Each of a pallet stacker's two legs is built from a pair of side bars. The leg reaches back under the fork and carries the load rollers. Design the bar, for 800 a year. Datum: the chassis plate's rear face, and the floor; mm.

- Root: on the chassis plate, which offers heights from 20 to 220.
- The bars stand 100 apart. Between them lie two strips, 100 x 10, at heights 22 to 32 and 60 to 70, from the datum to 570.
- Behind the rollers a toe plate, 100 wide, is welded between the bars' ends: from 785 to 795, heights 30 to 72.
- A rocker pin of 21.98 diameter sits at 675, height 42.5, and brings 3.6 kN upward. It must come out for service; a groove in it takes a 6 mm cross pin, 12 behind its axis.
- The lowered fork's underside is at height 82, and its ribs pass 69 from the leg's centre line.
- The carriage plate's lower front corner comes down to 50 from the datum, height 82.
- Ground clearance: 20.

Between ground clearance and fork there is room for a bar about 52 high. I use 15 mm S355, laser-cut, from height 20 to 72; its outer face lies 65 from the leg's centre, 4 clear of the ribs.

Alone it would see 3.6 kN x 612 / 6,760 mm³ = 326 MPa at the root, too near yield. Welded up with the strips, the whole leg sees 105 MPa.

The root rises to 210 to spread the moment over the chassis plate. It is 33 deep and joins the bar on a radius of 30. That curve passes round the carriage plate's corner with 6 to spare; a sharp corner would concentrate the stress just where the moment is greatest.

The pin's hole is 22, reamed in line through both bars after welding, so the pin slides in. A 6 mm hole, drilled down through the bar, takes the cross pin. The tail end is bevelled underneath.

CAD program (CadQuery, mm):

```python
"""Leg bar. x runs rearward from the truck's bumper, so the chassis plate's rear face is at x = 525; z is the height over the floor."""

import cadquery as cq

ROCKER_X = 1200
ROLLER_D = 85
ROLLER_Z = ROLLER_D / 2
LEG_T = 15
LEG_LOW = 20
LEG_TOP = 72
LEG_END = 1320
LEG_ROOT_X, LEG_ROOT_R = 558, 30  # each leg bar sweeps up into its root, round the carriage plate's lower edge
PIN_HEAD = 22
PIVOT_LOCK = (6, 40)
PIVOT_LOCK_X = 12
MAST_X = 440
CHANNEL_W = 110
MAST_BACK = MAST_X + CHANNEL_W / 2
REAR_T = 30
REAR_BEAM = 220
REAR_BACK = MAST_BACK + REAR_T

# its spring pin lies in the rocker pin's groove
leg_bar_lock = (
    cq.Workplane("XY", origin=(ROCKER_X + PIVOT_LOCK_X, 0, LEG_LOW))
    .circle(PIVOT_LOCK[0] / 2)
    .extrude(LEG_TOP - LEG_LOW)
)
leg_bar_hole = (
    cq.Workplane("XZ", origin=(ROCKER_X, 0, ROLLER_Z))
    .circle(PIN_HEAD / 2)
    .extrude(LEG_T / 2, both=True)
)

bar = (
    cq.Workplane("XZ")
    .moveTo(REAR_BACK, LEG_LOW)
    .lineTo(LEG_END - 20, LEG_LOW)
    .lineTo(LEG_END, LEG_LOW + 10)
    .lineTo(LEG_END, LEG_TOP)
    .lineTo(LEG_ROOT_X + LEG_ROOT_R, LEG_TOP)
    .tangentArcPoint((LEG_ROOT_X, LEG_TOP + LEG_ROOT_R), relative=False)
    .lineTo(LEG_ROOT_X, REAR_BEAM - 20)
    .tangentArcPoint((LEG_ROOT_X - 10, REAR_BEAM - 10), relative=False)
    .lineTo(REAR_BACK, REAR_BEAM - 10)
    .close()
    .extrude(LEG_T / 2, both=True)
    .cut(leg_bar_lock)
    .cut(leg_bar_hole)
)

result = bar
```
